A hollow suspension arm carries a stop block on its top wall. When the carrier's body tips to its limit it lands on that block, and the thin wall would dent. We need an internal support.

- Arm: steel hollow section 120 wide, 70 high, 5 mm wall, with as-rolled tolerances. Inside it is 110 x 60 mm.
- Block: 25 mm along the arm and 50 or 60 mm across it. Its middle is up to 22 mm off the arm's middle.
- Load: 125 kN downward through the block, to be passed to both side walls.
- Access: only from the arm's open end, about 100 mm away, before a cross sleeve is fitted there.
- Every arm uses the same support. 480 a year.

A plate across the section, directly under the block, carries the load to the side walls in shear. It is laser-cut from 20 mm S355 and welded in.

With the block 22 mm off the middle, the nearer wall takes (55 + 22) / 110 = 70% of the load, or 87.5 kN. Over 20 x 58 mm that is 75 MPa of shear. Under the shorter block the plate bears 125 kN / (50 x 20 mm²) = 125 MPa.

The plate stands 1 mm clear of each side wall, so its welds carry the whole load. A torch reaches only the face toward the open end, and the plate is welded all round there. Each side has 58 - 2 x 7.5 = 43 mm of straight edge. The 3.5 mm throat that is usual on a 5 mm wall would see 87.5 kN / (43 x 3.5 mm²) = 581 MPa and tear. Both sides therefore need a throat of 9 mm, laid in several runs: 87.5 kN / (43 x 9 mm²) = 226 MPa, where a fillet weld in S355 may take about 240 MPa.

The outline is 108 x 58 mm. The 2 mm of play each way lets it slide into an as-rolled tube. It is set hard against the top wall, so the play in height lies below, where no load passes. Corners of 7.5 mm radius stay clear of the tube's inside corners. The outline is symmetrical, so it fits any arm.

The model, in OpenSCAD:

```openscad
// Diaphragm. Bears on the arm's top wall at z = 0, under a stop block, and takes its 125 kN to both webs; it is welded in from the arm's open end before the sleeve

$fn = 96;

tube_play = 1;
arm_tube = [120, 70, 5];
diaphragm_t = 20;

function corner_radius(section) =
    section[2] < 5 ? 2 * section[2] : 1.5 * section[2];

width = arm_tube[0] - 2 * (arm_tube[2] + tube_play);
height = arm_tube[1] - 2 * (arm_tube[2] + tube_play);

module rectangle_rounded(width, height, r) {
    offset(r = r)
        square([width - 2 * r, height - 2 * r], center = true);
}

rotate([90, 0, 0])
    linear_extrude(height = diaphragm_t, center = true)
        translate([0, -height / 2])
            rectangle_rounded(width, height, corner_radius(arm_tube));
```
